The quadcopter's red status LED sits inside the body, and its light has to show on the nose. Please design the piece that carries it there.

Datum: centre of the bezel's light slot, on the bezel's back face; distances run rearward; mm.
- Bezel: 1 thick; upright slot 1.56 x 3.76 with round ends. The piece is pushed in from behind and must not come out forward.
- Nose wall behind the bezel: opening 2.8 x 4.0.
- Belly wall: starts at 0.7, with a notch 1.9 wide on the centre line, open at the top, its floor 2.1 below centre. Its edges may stop the piece from sliding back.
- Camera: underside 2.0 above centre, from 2.5 to 4.9.
- LED: centre at 6.9, on a board whose underside is 3.3 above centre.

No load beyond knocks. 200,000 a year.

Light has to travel some 8 mm past a camera, so a straight clear bar does it without a second board or wires. I mould it in red PC, which is transparent and tough enough to be pressed in. The two polished mould halves part in its middle plane.

The bar is 1.6 x 3.8 mm, which passes the 1.9 mm notch and leaves 0.1 mm under the camera. It ends 5.3 mm behind the bezel, 1.6 mm short of the LED's centre.

The front has round ends and is 0.04 mm larger than the slot each way, so it grips. It stands 0.1 mm proud, with edges rounded to 0.25 mm.

A collar, 2.6 mm wide and 0.6 mm thick, stops against the bezel's back. The belly wall lies 0.1 mm behind it, so the guide is trapped both ways once the frames are closed, whatever the press fit does.

The part in FreeCAD (millimetres):

```python
"""Light guide, drawn in its place in the craft: the nose points to -y, and z is up from the feet.
The brief's datum is at (0, -27.7, 16.5)."""

import FreeCAD as App
import Part
from FreeCAD import Vector

NOSE_Y = -28.7
BEZEL_T = 1
LIGHT_Z = 16.5
LIGHT_W = 1.6
LIGHT_H = 3.8
GUIDE_COLLAR_W = 2.6
GUIDE_COLLAR_T = 0.6
GUIDE_END = -22.4

back = NOSE_Y + BEZEL_T
front = back - (BEZEL_T + 0.1)
r = LIGHT_W / 2
bottom = LIGHT_Z - LIGHT_H / 2
top = LIGHT_Z + LIGHT_H / 2

p1 = Vector(r, back, bottom + r)
p2 = Vector(r, back, top - r)
p3 = Vector(-r, back, top - r)
p4 = Vector(-r, back, bottom + r)
slot = Part.Wire([
    Part.LineSegment(p1, p2).toShape(),
    Part.Arc(p2, Vector(0, back, top), p3).toShape(),
    Part.LineSegment(p3, p4).toShape(),
    Part.Arc(p4, Vector(0, back, bottom), p1).toShape(),
])
light = Part.Face(slot).extrude(Vector(0, front - back, 0))
light = light.makeFillet(0.25, [e for e in light.Edges if abs(e.CenterOfMass.y - front) < 1e-4])

# A collar that lies between the bezel and the belly, and a bar whose end takes the LED's light
collar = Part.makeBox(GUIDE_COLLAR_W, GUIDE_COLLAR_T, LIGHT_H, Vector(-GUIDE_COLLAR_W / 2, back, bottom))
bar = Part.makeBox(LIGHT_W, GUIDE_END - back, LIGHT_H, Vector(-LIGHT_W / 2, back, bottom))
body = collar.fuse(bar).removeSplitter()

result = body.fuse(light).removeSplitter()
Part.show(result)
```
